- Link between elbow and wrist of a camera robot arm: stiff in twist, light, and open for service.
- Datum: the elbow axis is x; y runs to the wrist joint's parallel axis at y = 330.
- Elbow joint, on the +x side: output face at x = 30 with eight M5 threads on a 36 mm circle, a 3 mm dowel on that circle and a tube head 21.96 mm across, 6 mm long. A 68 mm body turns round it. The neighbouring link, 88 mm across, begins at x = 50. A seam ring, 81.3 mm across, is bonded 3 mm deep into the forearm's rim and reaches over the gap to x = 53.
- Wrist joint, inserted from +x: a 64 mm flange bears at x = 44, with a 53.6 mm body behind it, eight M2.5 screws on a 59 mm circle and a 2.5 mm dowel. Its leads reach x = −25. The 70 mm barrel ends at x = 64.
- A plastic cover meets the link at x = −18, on eight M3 screws: y = 10, 110, 210 and 310, with z = ±37, ±33.4, ±29.8 and ±26.2. It has one spigot, 5.4 mm across and 1.5 mm long, at y = 110, z = 33.4.
- Loads: 82 Nm peak at the elbow, 28 Nm at the wrist; a 49 N payload can hang as far out as x = 276.
- 300 a year.

The payload hangs to one side, so it twists the forearm with up to 49 N × 0.276 m = 13.5 Nm. At the camera that twist shows as movement; stiffness matters more here than strength.

I cast the link in A356 in sand, with cores, because 300 a year do not pay for a die. The walls are 4 mm, bored down to 3.3 mm round the elbow's seam ring and 2.8 mm round the wrist joint's flange, and the body narrows from 94 mm behind the elbow to 70 mm at the wrist.

Both joints need access from the −x side, which would leave an open channel. A 4 mm deck, cast in from y = 36 to 288 just under the cover, closes the middle to a tube. The openings left at its ends reach the elbow's screws and the wrist joint's plugs.

At the elbow, a 6 mm web sits in an 80.4 mm cup round the turning body. At the wrist, a 6 mm seat ring is bored 53.7 mm for the joint and tapped for its screws. Cover screws enter posts 9 mm deep, tied to the side walls.

CAD program (build123d, mm):

```python
"""Forearm."""

import functools
import math
from collections import Counter
from dataclasses import dataclass
from build123d import *

FOREARM = 330
WRIST_LENGTH = 120
A3_SEAM = 50
A4_SEAM = 64
A5_SEAM = 63
A6_SEAM = 44
SEAM_GAP = 0.6
METRIC = {2: (0.4, 2.4, 3.8, 1.5), 2.5: (0.45, 2.9, 4.5, 2), 3: (0.5, 3.4, 5.5, 2.5), 4: (0.7, 4.5, 7, 3), 5: (0.8, 5.5, 8.5, 4), 6: (1, 6.6, 10, 5),
          8: (1.25, 9, 13, 6), 14: (2, 15.5, 21, 12)}
PITCH, CLEAR, HEAD, KEY = ({d: row[k] for d, row in METRIC.items()} for k in range(4))
SLIP = 0.04
EASY = 0.1
REACH_OUT, TIP_ROOM = 20, 2.5  # the output face stands so far out of its link
EIGHT, TWELVE = (30, 60, 120, 150, 210, 240, 300, 330), (22.5, 45, 67.5, 112.5, 135, 157.5, 202.5, 225, 247.5, 292.5, 315, 337.5)  # screws into a link
CASE_ANGLES = (0, 180)
DOWEL_ANGLE = 90
POST_ANGLES = (60, 180, 300)
BRAKE_SCREW_ANGLES = (30, 150, 270)
BRAKE_SCREW_R = 28
BRAKE_PLATE = 2
CODE_ROOM = 10
PLUGS = {"Arm harness plug": (16, 6, 14.5), "Wrist harness plug": (13.5, 4, 15.5), "Arm motor plug": (11, 5, 11.5), "Wrist motor plug": (7, 4, 7), "Brake plug": (4, 4, 7), "Signal plug": (8, 4, 7)}
SIDE_EXIT = {"Arm harness plug": 12, "Arm motor plug": 9.3}  # angled plugs, which keep the leads under the covers: the lead's height over the board
PLUG_H = PLUGS["Signal plug"][2]
BOARD_T = 1.6
ARM_HARNESS = 4
WRIST_HARNESS = 3
GROMMET_STEP = 1
TUBE_RECESS = 5
SEAM_SEAT = 3
SEAM_PLAY = 0.6
SPIGOT_L = 2.5
GROOVE_W = 0.9
GROOVE_LAND = 3
WINDING_GAP = 1  # between the winding head and the floor of its trough in the front plate
READ_HEAD = 0.9
OUT_AIR = 0.4
OUT_LIP = 0.8
MOTOR_LIP = 0.4
RING_GAP = 0.5
HUB_H = 3.2


@dataclass(frozen=True)
class Size:
    """The sizes of one family of joints."""
    name: str
    radius: float  # of the link's barrel
    gear: tuple  # catalogue size, circular spline's diameter, flexspline's diameter, length and bore, tooth width
    housing: tuple  # of the gear: flange diameter and thickness, bore of the next link's cup
    roller: tuple  # crossed-roller bearing: outside diameter, inner ring's diameter, width, thickness of that ring's floor
    mount: tuple  # screws into the link: thread, circle, angles, length, length of the two that close the cartridge, dowel, dowel's length
    output: tuple  # screws into the output: thread, circle, count, length, dowel, web of the next link
    stack: tuple  # thickness of the front plate, of the casing's flange, of the link's seat ring, of the casing's rear wall
    motor: tuple  # casing diameter, stator diameter, stator bore, stack length, winding head, magnet bore, overhang of the magnet ring over the front bearing's boss
    bearing: tuple  # number, bore, outside, width, seal's diameter, seal's width, preload in N
    tube: tuple  # outside, bore, collar, head, its seal's diameter, the cable in it
    brake: tuple  # diameter, length, holding torque, watts
    board: tuple  # family, diameter, hole, post thread, post radius, post across flats, plug radius, radius of the brake's plug
    sockets: tuple  # on the board: for the harness from the base, for that toward the tool, for the motor
    window: tuple  # in the casing's rear wall, for the motor's plug: radius, length, width
    torque: tuple  # motor rated; joint rated, through 70 to 75% of efficiency and within the gear's mean limit; joint peak
    grams: tuple  # the gear unit's housing, circular spline, outer and inner ring, flexspline and wave generator; motor; brake

    def __post_init__(self):
        named = dict(zip("gear_size spline_d cup_d cup_l cup_bore teeth flange_d gear_flange socket_d roller_d inner_d roller_w output_t screw circle mount_angles screw_l short_l dowel dowel_l "
                         "out_screw out_circle out_count out_l out_dowel web plate_t flange_t ring_t rear_t casing_d stator_d stator_bore stack_l winding magnet_bore overhang "
                         "number journal bearing_d bearing_w seal_d seal_w preload tube_d tube_bore collar_d head_d tube_seal_d cable_d brake_d brake_l brake_nm brake_watts "
                         "family board_d board_hole post post_r post_af plug_r brake_plug_r in_plug out_plug motor_plug window_r window_l window_w".split(),
                         self.gear + self.housing + self.roller + self.mount + self.output + self.stack + self.motor + self.bearing + self.tube + self.brake + self.board + self.sockets + self.window))
        s = vars(self)
        s.update(named)
        s.update(wave_end=self.output_t + self.cup_l, mouth_d=self.flange_d + 0.4, boss_d=self.bearing_d + 4, end_d=self.journal - 1, flats=self.journal - 2, shaft_bore=self.tube_d + 1)
        s.update(gear_l=self.wave_end + 1 + SPIGOT_L, seam_d=max(self.socket_d + 1, self.mouth_d - SEAM_PLAY + EASY))
        s.update(seat=self.gear_l + self.plate_t + self.flange_t, front=self.gear_l - 1 + self.seal_w)
        s.update(race_d=self.journal + 0.32 * (self.bearing_d - self.journal), abutment=self.journal + 2.6)
        s.update(magnet=self.front + self.bearing_w + 3 - self.overhang, magnet_l=self.stack_l + (0 if self.overhang else 1))
        s.update(stack_end=self.magnet + (self.magnet_l + self.stack_l) / 2, winding_room=self.stator_d - 3)
        s.update(back=self.stack_end + 1.5, trough=self.stack_end - self.stack_l - self.winding - WINDING_GAP)
        s.update(floor=self.stack_end + self.winding + 1.5, tail=self.back + self.bearing_w + 1)
        s.update(rear=self.floor + self.rear_t, wide_brake=self.brake_d / 2 > self.post_r)  # a wide brake carries the board's posts on its back
        s.update(board_z=self.rear + self.brake_l + CODE_ROOM, post_z=self.rear + (self.brake_l if self.wide_brake else BRAKE_PLATE))
        s.update(board_name=f"{self.family} drive board", board_top=self.board_z + BOARD_T, post_l=self.board_z - self.post_z, lead_d=self.post + 0.5 * (self.post > 2))
        s.update(cam=self.wave_end - self.teeth, sleeve_d=self.tube_d + 2, brake_lead_r=self.board_d / 2 - 1.5, grommet_d=self.tube_bore + GROMMET_STEP, recess_d=self.tube_bore + TUBE_RECESS)
        s.update(shaft_start=self.cam - GROOVE_W - GROOVE_LAND, tube_end=self.board_z - READ_HEAD - OUT_AIR - OUT_LIP)
        s.update(shaft_end=self.tube_end - HUB_H - RING_GAP - MOTOR_LIP, out_angles=[(k + 0.5) * 360 / self.out_count for k in range(self.out_count)])
        s.update(brake_holes=(BRAKE_SCREW_R, *BRAKE_SCREW_ANGLES) if self.wide_brake else (self.post_r, *POST_ANGLES))
        s.update(clip_h=PLUG_H if self.out_plug in SIDE_EXIT else PLUGS[self.out_plug][2])


LARGE = Size("Large", 50, gear=(25, 85, 63, 34, 20, 10), housing=(95.5, 15, 93.4), roller=(83, 74, 14, 7.5), mount=(3, 90, TWELVE, 30, 25, 3, 20), output=(6, 46, 8, 12, 4, 6), stack=(3, 5, 10, 5),
             motor=(79, 75, 52, 20, 6, 42, 5.5), bearing=(6805, 25, 37, 7, 33, 4, 135), tube=(15, 12, 19, 28, 21, ARM_HARNESS), brake=(62, 12, 1.2, 6), board=("Arm", 62, 15, 2.5, 26.5, 5, 25, 26.5),
             sockets=("Arm harness plug", "Arm harness plug", "Arm motor plug"), window=(26.5, 14, 6), torque=(1.2, 87, 157), grams=((120, 198, 104, 254, 79, 155), 540, 200))
MEDIUM = Size("Medium", 44, gear=(20, 70, 51, 29, 16, 8), housing=(80.5, 13, 80.4), roller=(68, 60, 12, 7), mount=(3, 75, EIGHT, 30, 25, 3, 20), output=(5, 36, 8, 12, 3, 6), stack=(4, 6, 10, 5),
              motor=(65, 60, 44, 18, 5, 37, 4.5), bearing=(6804, 20, 32, 7, 28, 4, 90), tube=(12, 10, 15, 22, 16, WRIST_HARNESS), brake=(47, 14, 0.6, 4), board=("Elbow", *LARGE.board[1:]),
              sockets=("Arm harness plug", "Wrist harness plug", "Arm motor plug"), window=(25.2, 14, 6), torque=(0.6, 45, 82), grams=((82, 112, 63, 149, 51, 85), 300, 140))
SMALL = Size("Small", 35, gear=(14, 50, 36, 23.5, 11, 6), housing=(64, 5, 64.4), roller=(54, 46, 10, 6), mount=(2.5, 59, EIGHT, 16, 12, 2.5, 16), output=(4, 24, 6, 10, 2, 5), stack=(3, 4, 6, 4),
             motor=(53.6, 50, 30, 9, 4, 21, 0), bearing=(6803, 17, 26, 5, 23, 3, 50), tube=(9, 7, 10.5, 15, 13, WRIST_HARNESS), brake=(44, 9, 0.25, 5), board=("Wrist", 53, 12, 2, 24.1, 3, 23.2, 22),
             sockets=("Wrist harness plug", "Wrist harness plug", "Wrist motor plug"), window=(20.8, 10, 5), torque=(0.2, 14, 28), grams=((49, 44, 40, 81, 26, 30), 150, 90))
ROUND = math.sqrt(0.5)
FOREARM_FACE = A3_SEAM - SEAM_GAP
WRIST_2_FACE = A5_SEAM + SEAM_GAP - WRIST_LENGTH
CAP_RIM = 50
APRON_END = -18
STEP_R = 8
STEP_DRAFT = 3
POST_DEPTH = 9
DECK_DROP = 2


@dataclass(frozen=True, eq=False)
class Link:
    """A cast link: its skin, the rim on which its cover lies, and the joints at its ends."""
    tubes: tuple
    wall: float
    rim: Plane  # z is the way the cover comes off, x runs along the link
    step: float | None  # where along the rim the opening ends, if it does
    screw: float
    screws: tuple  # of the cover, in the rim's plane, with the direction to the nearest wall
    seats: tuple  # joints that it houses: size, plane of the output face
    cup: tuple | None  # the joint on whose output it is screwed
    gate: tuple = ()  # of the cover's mould, in the rim's plane
    deck: tuple = ()  # from where to where along the rim a cast wall under the cover closes the link to a tube
    flutes: tuple = ()  # in the cover, each with two stations of x, y and depth in the rim's plane
    datum: int | None = None  # of a long cover, the one screw that has a spigot; the others stand in slots


def both_sides(*spots):
    return tuple((x, side * y, side * way) for x, y, way in spots for side in (1, -1))


def leaning(origin, degrees):
    """A rim that faces +X, turned about Z."""
    return Plane(origin, x_dir=Vector(0, 1, 0).rotate(Axis.Z, degrees), z_dir=Vector(1, 0, 0).rotate(Axis.Z, degrees))


APRON_TILT = 2
FORE = Link(
    tubes=((((FOREARM_FACE, 0), (FOREARM_FACE, 44), 44), ((-10, 0), (26, 45), 47, 10, 14, ROUND), ((-12, FOREARM), (27, FOREARM - 35), 35, 10, 20, ROUND),
            ((A4_SEAM, FOREARM), (A4_SEAM, FOREARM - 35), 35)),
           (((FOREARM_FACE, 0), (FOREARM_FACE, -44), 44), ((-10, 0), (-38, -59), 47, 10, 23, 0.85), ((-12, FOREARM), (-36, FOREARM + 35), 35, 10, 37, 0.8),
            ((A4_SEAM, FOREARM), (A4_SEAM, FOREARM + 35), 35))),
    wall=4, rim=Plane((-18, 0, 0), x_dir=(0, 1, 0), z_dir=(-1, 0, 0)), step=None, screw=3, screws=both_sides(*((10 + 100 * k, 37 - 3.6 * k, 90) for k in range(4))),
    seats=((SMALL, Plane((A4_SEAM + REACH_OUT, FOREARM, 0), x_dir=(0, -1, 0), z_dir=(-1, 0, 0))),),
    cup=(MEDIUM, Plane((A3_SEAM - REACH_OUT, 0, 0), x_dir=(0, 1, 0), z_dir=(1, 0, 0))), gate=(-7, 44.2), deck=(36, FOREARM - 42), datum=3)
WRIST_2 = Link(
    tubes=((((0, -A6_SEAM), (35, -A6_SEAM), 35), ((0, 0), (35, 0), 35, 28, 28, ROUND), ((0, CAP_RIM), (35, CAP_RIM), 35)),
           (((0, -A6_SEAM), (-35, -A6_SEAM), 35), ((0, 0), (-35, -35), 35, 28, 8.5, ROUND), ((WRIST_2_FACE, 0), (WRIST_2_FACE, -35), 35)),
           (((0, CAP_RIM), (-35, CAP_RIM), 35), ((0, 0), (-35, 35), 35, 28, 13, ROUND), ((WRIST_2_FACE, 0), (WRIST_2_FACE, 35), 35))),
    wall=3.5, rim=leaning((10, 0, 0), APRON_TILT), step=APRON_END, screw=2, screws=(),
    seats=((SMALL, Plane((0, -A6_SEAM - REACH_OUT, 0), x_dir=(1, 0, 0), z_dir=(0, 1, 0))),),
    cup=(SMALL, Plane((A5_SEAM + REACH_OUT - WRIST_LENGTH, 0, 0), x_dir=(0, 1, 0), z_dir=(-1, 0, 0))))
COVER_SPIGOT = 1.5
CAP_PLANE = Plane((0, 0, 0), x_dir=(1, 0, 0), z_dir=(0, 1, 0))  # in wrist 2
CAP_SCREWS = ((0, 24.75), (0, -24.75))
UP, DOWN = (Align.CENTER, Align.CENTER, Align.MIN), (Align.CENTER, Align.CENTER, Align.MAX)


def polar(radius, *angles):
    return [(radius * math.cos(math.radians(a)), radius * math.sin(math.radians(a))) for a in angles]


def at_height(z, spots):
    return [(x, y, z) for x, y in spots]


def outline(rows):
    """The corners (radius, z) of a turned section from rows of diameter, z and, where the edge is broken, its chamfer."""
    points, corners = [Vector(row[0] / 2, row[1]) for row in rows], []
    for k, row in enumerate(rows):
        near = (points[k - 1], points[(k + 1) % len(rows)])
        corners += [points[k] + (p - points[k]).normalized() * row[2] for p in near] if len(row) > 2 else [points[k]]
    return [(p.X, p.Y) for p in corners]


def turned(rows):
    """The sketch of a section that is revolved about Z."""
    with BuildSketch(Plane.XZ) as sketch:
        with BuildLine():
            Polyline(*outline(rows), close=True)
        make_face()
    return sketch.sketch


@functools.cache
def drilled(d, depth, point):
    with BuildPart() as hole:
        revolve(turned([(0, 0), (d, 0), (d, depth), (0, depth + 0.18 * d * point)]), Axis.Z)
    return hole.part


def control_rows(rows, wall, longer):
    """A half tube's rows as spine, crest, half width, spine radius, crest radius and fullness, drawn in by wall, its ends drawn out by longer."""
    spine, crest = ([Vector(*row[k]) for row in rows] for k in (0, 1))
    side = math.copysign(1, (crest[1] - crest[0]).cross(spine[0] - crest[0]).Z)
    inward = [Vector(0, 0, side).cross(b - a).normalized() for a, b in zip(crest, crest[1:])]
    out = []
    for k, row in enumerate(rows):
        if k in (0, len(rows) - 1):
            across = (spine[k] - crest[k]).normalized()
            beyond = Vector(0, 0, side * (1 if k == 0 else -1)).cross(across) * longer
            out.append((spine[k] + beyond, crest[k] + across * wall + beyond, row[2] - wall, 0, 0, ROUND))
        else:
            a, b = inward[k - 1], inward[k]
            bend = side * a.cross(b).Z
            out.append((spine[k], crest[k] + (a + b) * (wall / (1 + a.dot(b))), row[2] - wall, row[3], row[4] - wall * round(bend), row[5]))
    return out


def half_tube(rows):
    """Its faces: straight runs and rounded corners, each a quarter above and a quarter below the XY plane."""
    def toward(k, j):
        (spine, crest, width, spine_r, crest_r, full), other = rows[k], rows[j]
        share = spine_r / (other[0] - spine).length
        return (spine + (other[0] - spine) * share, crest + (other[1] - crest).normalized() * crest_r, width + (other[2] - width) * share, 0, 0, full)

    runs, last = [], rows[0]
    for k in range(1, len(rows) - 1):
        runs += [((last, toward(k, k - 1)), (1, 1)), ((toward(k, k - 1), rows[k], toward(k, k + 1)), (1, ROUND, 1))]
        last = toward(k, k + 1)
    runs.append(((last, rows[-1]), (1, 1)))
    return [Face.make_bezier_surface([[row[0] + Vector(0, 0, side * row[2]), row[1] + Vector(0, 0, side * row[2]), row[1]] for row in run],
                                     [[weight, weight * row[5], weight] for row, weight in zip(run, weights)])
            for run, weights in runs for side in (1, -1)]


@functools.cache
def skin(link, wall=0.0, longer=0.0):
    """A link's outer body or, with a wall, the room inside it."""
    shell = Shell([face for rows in link.tubes for face in half_tube(control_rows(rows, wall, longer))])
    uses = Counter(edge for face in shell.faces() for edge in face.edges())
    flats = [Face(wire) for wire in Wire.combine([edge for edge, count in uses.items() if count == 1], 1e-4)]
    return Solid(Shell([*shell.faces(), *flats]))


def opening_profile(link, inset=0.0):
    """The side view of what the cover takes: along the rim to the step, round the step's corner, and up its drafted wall."""
    far, high = 600, 120
    with BuildSketch(Plane.XZ) as side:
        if link.step is None:
            with Locations((0, inset)):
                Rectangle(2 * far, high, align=(Align.CENTER, Align.MIN))
        else:
            way = math.copysign(1, link.step)
            foot = link.step - way * inset
            Polygon((foot, inset), (foot + way * high * math.tan(math.radians(STEP_DRAFT)), high), (-way * far, high), (-way * far, inset), align=None)
            fillet(side.vertices().sort_by_distance((foot, inset, 0))[0], STEP_R - inset)
    return side.sketch


@functools.cache
def opening(link, inset=0.0):
    """All that lies on the cover's side of the rim, in the rim's coordinates."""
    with BuildPart() as zone:
        extrude(opening_profile(link, inset), 100, both=True)
    return zone.part


def seat_rows(size, stock=0.0):
    """The bore that takes a cartridge: mouth, seat and pilot."""
    mouth, pilot, through = size.mouth_d - 2 * stock, size.casing_d + EASY - 2 * stock, size.seat + size.ring_t + 1
    if stock:
        return [(0, 0), (mouth, 0), (mouth, size.seat - stock), (pilot, size.seat - stock), (pilot, through), (0, through)]
    return [(0, 0), (mouth + 1, 0), (mouth + 1, REACH_OUT), (mouth, REACH_OUT + 0.5), (mouth, size.seat), (pilot, size.seat, 0.5), (pilot, through), (0, through)]


def cup_rows(size):
    """The cup that goes over a gear's output, the pilot in its web and the seat of the seam ring in its rim."""
    mouth, seat, pilot, face = size.socket_d, size.seam_d, size.head_d + SLIP, REACH_OUT - SEAM_GAP
    return [(0, -size.web - 1), (pilot, -size.web - 1), (pilot, 0, 0.5), (mouth, 0), (mouth, face - SEAM_SEAT), (seat, face - SEAM_SEAT), (seat, face - 0.5), (seat + 1, face),
            (seat + 1, face + 5), (0, face + 5)]


@functools.cache
def seat_cut(size):
    with BuildPart() as cut:
        revolve(turned(seat_rows(size)), Axis.Z)
        for angles, d in ((size.mount_angles, size.screw), ((DOWEL_ANGLE,), size.dowel + 0.02)):
            with Locations(*at_height(size.seat - 1, polar(size.circle / 2, *angles))):
                Cylinder(d / 2, size.ring_t + 1.5, align=UP)
        with Locations(*at_height(size.seat - 1, polar(size.circle / 2, *CASE_ANGLES))):  # room for the tips of the two closing screws
            add(drilled(CLEAR[size.screw], 1 + TIP_ROOM, True))
    return cut.part


@functools.cache
def cup_cut(size):
    with BuildPart() as cut:
        revolve(turned(cup_rows(size)), Axis.Z)
        for angles, d in ((size.out_angles, CLEAR[size.out_screw]), ((0,), size.out_dowel + 0.02)):
            with Locations(*at_height(1, polar(size.out_circle / 2, *angles))):
                Cylinder(d / 2, size.web + 1.5, align=DOWN)
    return cut.part


def spigots(link):
    """The screws at which the cover is located in its casting."""
    return [screw[:2] for screw in (link.screws if link.datum is None else [link.screws[link.datum]])]


def post_sketch(spots, radius):
    """Screw posts, each tied to the nearest wall."""
    with BuildSketch() as sketch:
        for x, y, way in spots:
            with Locations(Pos(x, y) * Rot(0, 0, way) * Pos(12, 0)):
                SlotCenterToCenter(24, 2 * radius)
    return sketch.sketch


@functools.cache
def hollow(link, thicker=0.0):
    """The room in a casting, less its seat rings, web, deck and screw posts."""
    with BuildPart() as room:
        add(skin(link, link.wall + thicker, 4))
        for size, plane in link.seats:
            with Locations(plane.location):
                Cylinder(size.radius + 1, size.seat + size.ring_t, align=UP, mode=Mode.SUBTRACT)
        if link.cup:
            size, plane = link.cup
            with Locations(plane.offset(-size.web).location):
                Cylinder(size.radius + 3, REACH_OUT + 2 * size.web, align=UP, mode=Mode.SUBTRACT)
        if link.screws:
            extrude(link.rim.offset(3) * post_sketch(link.screws, link.screw + 1.5), -POST_DEPTH - 3, mode=Mode.SUBTRACT)
        if link.deck:
            with Locations(link.rim.location * Pos(link.deck[0], 0, -DECK_DROP)):
                Box(link.deck[1] - link.deck[0], 120, link.wall, align=(Align.MIN, Align.CENTER, Align.MAX), mode=Mode.SUBTRACT)
        if link is WRIST_2:
            extrude(CAP_PLANE.offset(CAP_RIM + 3) * post_sketch([(x, y, math.copysign(90, y)) for x, y in CAP_SCREWS], 4), -POST_DEPTH, mode=Mode.SUBTRACT)
    return room.part


link = FORE

with BuildPart() as casting:
    add(skin(link))
    add(hollow(link), mode=Mode.SUBTRACT)
    add(link.rim * opening(link), mode=Mode.SUBTRACT)
    for size, plane in link.seats:
        add(plane * seat_cut(size), mode=Mode.SUBTRACT)
    if link.cup:
        add(link.cup[1] * cup_cut(link.cup[0]), mode=Mode.SUBTRACT)
    for x, y, _ in link.screws:
        with Locations(link.rim.location * Pos(x, y)):
            if (x, y) in spigots(link):
                CounterBoreHole(link.screw / 2, link.screw - 0.2, COVER_SPIGOT + 0.3, POST_DEPTH + 0.5)
            else:
                Hole(link.screw / 2, POST_DEPTH + 0.5)
    if link is WRIST_2:
        with Locations(*[CAP_PLANE.location * Pos(x, y, CAP_RIM) for x, y in CAP_SCREWS]):
            Hole(link.screw / 2, POST_DEPTH)

result = casting.part
```
